Two plates, one on each side of a flattened rod, form the inner crank of a switch lever. From the pivot axis, the lever's 6 mm bolt lies 24 mm out, and the pin that drives the rod lies 24 mm out and 80° round from it. The plates' inner faces are 4.4 mm apart. The pair must swing through a slot 10.2 mm wide and under a guard with 34.4 mm of free radius inside.

At the pivot each plate carries a hub with a 10 mm spigot. The rod loads each plate with up to 335 N, and the hub presses sideways with up to 1,000 N. The pin's ends must not stand proud of the plates. 6,000 plates a year.

The slot allows each plate at most 2.9 mm. I take 2.28 mm S355, so the pair measures 9.0 mm and clears the slot by 0.6 mm each side.

Both outer eyes are alike, 24 mm from the pivot and 40° either side of the plate's centre line. Turned over, the same plate therefore fits the other side of the rod, and one blanking tool makes both. Each eye has a 6.2 mm hole with a 1 mm deep countersink, so a pin can be riveted flush in either.

The eyes have a 7.5 mm radius, which keeps the tip at 31.5 mm, inside the guard. At a countersunk eye 19 mm² of metal carries 335 N, or 18 MPa. An 11 mm radius around the 10.1 mm pivot hole leaves room to weld the hub.

CAD program (build123d, mm):

```python
"""Sector."""

from math import asin, cos, degrees, radians, sin
from build123d import *

SNUG = 0.1
PLAY = 0.2
PIN_D = 6
THROW = 24
THROW_ANGLE = 80
SECTOR_T = 2.28
SECTOR_R = 7.5
SECTOR_BOSS = 11
SECTOR_SINK = 1
HUB_PILOT = 10


def polar(r, angle):
    return Vector(r * cos(radians(angle)), r * sin(radians(angle)))


def eyes(length, r0, r1):
    """Outline round two eyes on the x axis."""
    angle = 90 - degrees(asin((r0 - r1) / length))
    far = Vector(length, 0)
    with BuildSketch(mode=Mode.PRIVATE) as outline:
        with BuildLine():
            near_end = CenterArc((0, 0), r0, angle, 360 - 2 * angle)
            far_end = CenterArc(far, r1, -angle, 2 * angle)
            Line(near_end @ 1, far_end @ 0)
            Line(far_end @ 1, near_end @ 0)
        make_face()
    return outline.sketch


def sector_outline():
    with BuildSketch(mode=Mode.PRIVATE) as outline:
        Polygon((0, 0), polar(THROW, -THROW_ANGLE / 2), polar(THROW, THROW_ANGLE / 2), align=None)
        offset(amount=SECTOR_R)
        for s in (-1, 1):
            add(eyes(THROW, SECTOR_BOSS, SECTOR_R), rotation=s * THROW_ANGLE / 2)
        Circle((HUB_PILOT + SNUG) / 2, mode=Mode.SUBTRACT)
    return outline.sketch


with BuildPart() as p:
    extrude(sector_outline(), amount=SECTOR_T)
    with Locations(*[polar(THROW, s * THROW_ANGLE / 2) + (0, 0, SECTOR_T) for s in (-1, 1)]):
        CounterSinkHole((PIN_D + PLAY) / 2, (PIN_D + PLAY) / 2 + SECTOR_SINK, SECTOR_T, 90)

result = p.part
```
